Front half of a serving robot's torso, with its half of the collar. It is a cover and carries no frame load. 100 a year, painted to match the rest.

Heights are from the floor, depths ahead of the joint with the rear half, x from the middle:
- Waist ring: 208 mm round inside, with a ledge at 948 mm.
- Neck: oval rim, 170 x 138 mm at 1,303 mm, inside the collar.
- Arms: 25 mm tubes, 25 mm ahead, leave level at 1,215 mm and bend down from x 153 on a 50 mm radius. A 4 mm lead runs beside each.
- Frame bolts, tightened from the front with the torso on: x ±40 and ±74 at 1,215 mm; x 0 at 1,032 and 1,088 mm.
- Wiring plate inside: 72 mm ahead at 1,120 mm.
- Removable breast cover: about 293 mm wide, 1,006 to 1,256 mm, held by 12 mm magnets at (±70, 1,243) and (±112, 1,072).
- Push button: 16 mm thread, x 0 at 1,260 mm.

A hundred large, curved covers a year suit vacuum forming: the mould is cheap and the part needs no strength beyond its own shape. I use ABS, which trims, bonds and paints well. Over a mould this deep the sheet stretches to about 1.7 times its area, so it starts 5 mm thick to leave the 3 mm wall on average (5 / 1.7 = 2.9 mm). The shell is widest at the joint with the rear half, so it comes straight off the mould.

It starts as a half circle of 104 mm radius that fits the waist ring, swells to about 355 mm wide at the shoulders, and closes in again before the collar flares up towards 1,386 mm. The collar has a V-shaped notch in front, which runs right out to the joint, so this half ends there at about 1,380 mm.

A window of about 250 x 210 mm gives access to every frame bolt, and the breast cover overlaps it all round. Four 12.2 mm holes beside it take the magnets.

The arm holes are 40 mm and centred at 1,209 mm, not 1,215, because the tube has already dropped 6 mm in its bend where it passes the wall. They leave room for the lead. The button gets a 16.5 mm hole.

The model, in FreeCAD:

```python
"""Torso front."""

import math
import FreeCAD as App
import Part
from FreeCAD import Vector

BUTT = 0.08
SHADOW = 0.3
WAIST_Z, WAIST_R = 945, 104
BELT_RIB = 6
TORSO_WALL = 3
TORSO_ROWS = [  # height, half width, depth in front, depth behind, fullness in front and behind
    (930, WAIST_R, WAIST_R, WAIST_R, 2, 2), (963, WAIST_R, WAIST_R, WAIST_R, 2, 2), (980, 107, 106, WAIST_R, 2, 2), (1000, 120, 116, 103, 2.1, 2.2),
    (1035, 143, 138, 102, 2.2, 2.5), (1085, 162, 154, 102, 2.3, 2.7), (1150, 177, 158, 103, 2.4, 2.7),
    (1205, 178, 148, 102, 2.4, 2.7), (1245, 172, 126, 95, 2.4, 2.7), (1270, 159, 104, 84, 2.4, 2.7),
    (1289, 123, 83, 70, 2.4, 2.5), (1303, 86, 62, 56, 2.2, 2.2), (1314, 52, 38, 36, 2, 2)]
COLLAR_TOP, COLLAR_BLEND = 1386, 8
COLLAR_ROWS = [(1270, 80, 64), (1400, 112, 96)]  # height, half width, half depth
NOTCH_LINE = [(0, 1306), (20, 1328), (42, 1349), (75, 1368), (116, 1382)]  # the collar's V: x, height
NOTCH_R = 9  # round foot of the V
CHEST_WINDOW_LINE = [(0, 1226), (60, 1229), (105, 1219), (124, 1168), (107, 1092), (62, 1032), (0, 1017)]  # way to the frame's bolts
MAGNET_XZ = ((70, 1243), (112, 1072))
MAGNET_HOLE = 12.2
CHEST_BUTTON_Z, CHEST_BUTTON_HOLE = 1260, 16
ARM_HOLE, ARM_HOLE_Z = 40, 1209
ARM_X = 203
ARM_Y = -25
SIDES = (1, -1)
FRONT = Vector(0, -1, 0)


def on_body(body, x, z):
    """The point on the front of body at x and z, and the normal there."""
    line = Part.makeLine(Vector(x, -400, z), Vector(x, 0, z))
    point = min((v.Point for v in line.common(body).Vertexes), key=lambda p: p.y)
    face = max(body.Faces, key=lambda f: f.Area)
    u, v = face.Surface.parameter(point)
    return point, face.normalAt(u, v)


def between(rows, share):
    """The row that lies a share of the way through rows, on curves that never overshoot them."""
    pairs = list(zip(rows, rows[1:]))
    steps = [math.dist(a, b) for a, b in pairs]
    rates = [[(v - u) / h for u, v in zip(a, b)] for (a, b), h in zip(pairs, steps)]
    slopes = [rates[0], *([2 * p * q / (p + q) if p * q > 0 else 0 for p, q in zip(a, b)] for a, b in zip(rates, rates[1:])), rates[-1]]
    run = [0]
    for step in steps:
        run.append(run[-1] + step)
    k = min(max(sum(r <= share * run[-1] for r in run) - 1, 0), len(steps) - 1)
    h, t = steps[k], (share * run[-1] - run[k]) / steps[k]
    return [(1 + 2 * t) * (1 - t) ** 2 * a + t * (1 - t) ** 2 * h * p + t * t * (3 - 2 * t) * b + t * t * (t - 1) * h * q
            for a, b, p, q in zip(rows[k], rows[k + 1], slopes[k], slopes[k + 1])]


def skin(rows, point, inset, sections, points):
    """A smooth loft through rows, inset square to its surface; point(row, angle) runs round a section."""
    hoops = []
    for k in range(sections + 1):
        before, row, after = (between(rows, k / sections + d) for d in (-0.004, 0, 0.004))
        square = (point(row, 0) - point(row, 180)).cross(point(row, 90) - point(row, 270))
        hoop = []
        for angle in (360 * j / points for j in range(points)):
            around = point(row, angle + 0.5) - point(row, angle - 0.5)
            along = square if k in (0, sections) else point(after, angle) - point(before, angle)
            normal = around.cross(along)
            normal.normalize()
            hoop.append(point(row, angle) - normal * inset)
        curve = Part.BSplineCurve()
        curve.interpolate(Points=hoop, PeriodicFlag=True, Parameters=[float(j) for j in range(points + 1)])
        hoops.append(Part.Wire([curve.toShape()]))
    return Part.makeLoft(hoops, True, False, False, 8)


def squircle(angle, fullness):
    c, s = math.cos(math.radians(angle)), math.sin(math.radians(angle))
    reach = (abs(c) ** fullness + abs(s) ** fullness) ** (-1 / fullness)
    return reach * c, reach * s


def trunk_point(row, angle):
    z, width, front, back, front_full, back_full = row
    behind = math.cos(math.radians(angle)) > 0
    x, y = squircle(angle + 90, back_full if behind else front_full)
    return Vector(width * x, (back if behind else front) * y, z)


def trunk(inset):
    return skin(TORSO_ROWS, trunk_point, inset, 36, 32)


def collar_section(z, inset):
    (z0, w0, d0), (z1, w1, d1) = COLLAR_ROWS
    flare = [(w1 - w0) / (z1 - z0), (d1 - d0) / (z1 - z0)]
    width, depth = (v + (z - z0) * f - inset * math.hypot(1, f) for v, f in zip((w0, d0), flare))
    ellipse = Part.Ellipse(Vector(-width, 0, z), Vector(0, -depth, z), Vector(0, 0, z))
    return Part.Wire([ellipse.toShape()])


def collar_body(inset):
    return Part.makeLoft([collar_section(row[0], inset) for row in COLLAR_ROWS], True)


def torso_body(inset):
    body = trunk(inset).fuse(collar_body(inset))
    # the seam between trunk and collar
    seam = [e for e in body.Edges if e.BoundBox.ZMin > COLLAR_ROWS[0][0] and e.BoundBox.ZMax < COLLAR_TOP]
    return body.makeFillet(COLLAR_BLEND + inset, seam)


def front_outline(line):
    """A closed outline through line and its mirror image, upright on the seam of the shells."""
    points = [*line, *((-x, h) for x, h in line[-2:0:-1])]
    curve = Part.BSplineCurve()
    curve.interpolate(Points=[Vector(x, 0, h) for x, h in points], PeriodicFlag=True)
    return Part.Face(Part.Wire([curve.toShape()]))


def notch_outline():
    curve = Part.BSplineCurve()
    curve.interpolate(Points=[Vector(x, 0, h) for x, h in NOTCH_LINE])
    edge = curve.toShape()

    def round_centre(t):
        way = edge.tangentAt(t)
        return edge.valueAt(t) + Vector(-way.z, 0, way.x) * NOTCH_R

    # the round foot touches the line where its centre falls on x = 0
    low, high = curve.FirstParameter, curve.LastParameter
    for _ in range(60):
        middle = (low + high) / 2
        if round_centre(middle).x < 0:
            low = middle
        else:
            high = middle
    touch = edge.valueAt(high)
    foot = Vector(0, 0, round_centre(high).z - NOTCH_R)

    right = curve.toShape(high, curve.LastParameter)
    left = right.mirror(Vector(0, 0, 0), Vector(1, 0, 0))
    x, z = NOTCH_LINE[-1]
    top = Part.makePolygon([Vector(x, 0, z), Vector(x, 0, COLLAR_TOP + 20), Vector(-x, 0, COLLAR_TOP + 20), Vector(-x, 0, z)])
    arc = Part.Arc(Vector(-touch.x, 0, touch.z), foot, touch).toShape()
    return Part.Face(Part.Wire([right, *top.Edges, *left.Edges, arc]))


def bore(places, d, depth=24):
    """Holes square through a shell, at places on its face."""
    return [Part.makeCylinder(d / 2, depth, point - way * (depth / 2), way) for point, way in places]


TRUNK = trunk(0)
CHEST_BUTTON = on_body(TRUNK, 0, CHEST_BUTTON_Z)
MAGNETS = [on_body(TRUNK, s * x, z) for x, z in MAGNET_XZ for s in SIDES]
ARM_HOLES = [(Vector(s * (ARM_X - 30), ARM_Y, ARM_HOLE_Z), Vector(s, 0, 0)) for s in SIDES]


def torso_half():
    z0 = WAIST_Z + BELT_RIB / 2 + SHADOW
    half = Part.makeBox(800, 400 - BUTT, COLLAR_TOP - z0, Vector(-400, -400, z0))
    return torso_body(0).common(half).cut(torso_body(TORSO_WALL))


shell = torso_half()
shell = shell.cut(notch_outline().extrude(FRONT * 200))
shell = shell.cut(front_outline(CHEST_WINDOW_LINE).extrude(FRONT * 200))
for hole in (bore([CHEST_BUTTON], CHEST_BUTTON_HOLE + 0.5)
             + bore(ARM_HOLES, ARM_HOLE)
             + bore(MAGNETS, MAGNET_HOLE, 12)):
    shell = shell.cut(hole)

result = shell
Part.show(result)
```
